A lidar of 100 mm diameter stands upright over a 104 mm hole in the crest of a painted plastic arch, and this part hides the hole and the metal plate under the lidar. With heights from the floor, the crest is at 1,657 mm, straight fore and aft but curved sideways to a radius of 1,400 mm, the lidar's base begins at 1,665 mm, and its window begins at 1,685 mm and must stay clear. Nothing loads it but a cleaning cloth, it goes on over the lidar from above, and 20 are needed a year.

The part is a loose ring round the lidar that rests on the arch alone. Its bore of 100.8 mm leaves 0.4 mm all round, so it slides down over the lidar without pressing on it.

It ends at 1,685 mm, level with the lower edge of the window, and so covers the base without cutting into the view. The outside narrows from 131 mm at its widest to 112 mm at the top, with a 3 mm rounding there. The wide foot covers the 104 mm hole and gives a broad ring to bond.

The underside follows the crest's 1,400 mm curve with a 0.1 mm gap for adhesive. That curved seat, in a ring needed 20 times a year, is easiest to print in PA12, which also takes the arch's paint.

The model, in CadQuery:

```python
"""Lidar plinth."""

import math
import cadquery as cq

LIDAR_D = 100
SHOULDER = (190, 1647)
CROWN_Z, CROWN_R = 1660, 1400  # the rear arch's crown: its corner height and bend radius
GAP = 0.1

# The crown's arc is tangent to the lines from its corner down to the shoulders
slope = math.atan2(CROWN_Z - SHOULDER[1], SHOULDER[0])
crown_centre = CROWN_Z - CROWN_R / math.cos(slope)

ring = (
    cq.Workplane("XZ")
    .polyline([(LIDAR_D / 2 + 0.4, 1650), (67, 1650), (56, 1685), (LIDAR_D / 2 + 0.4, 1685)])
    .close()
    .revolve(360, (0, 0, 0), (0, 1, 0))
    .faces(">Z")
    .edges(cq.selectors.RadiusNthSelector(-1))
    .fillet(3)
)

arch = (
    cq.Workplane("YZ", origin=(0, 0, crown_centre))
    .circle(CROWN_R + GAP)
    .extrude(100, both=True)
)

result = ring.cut(arch)
```
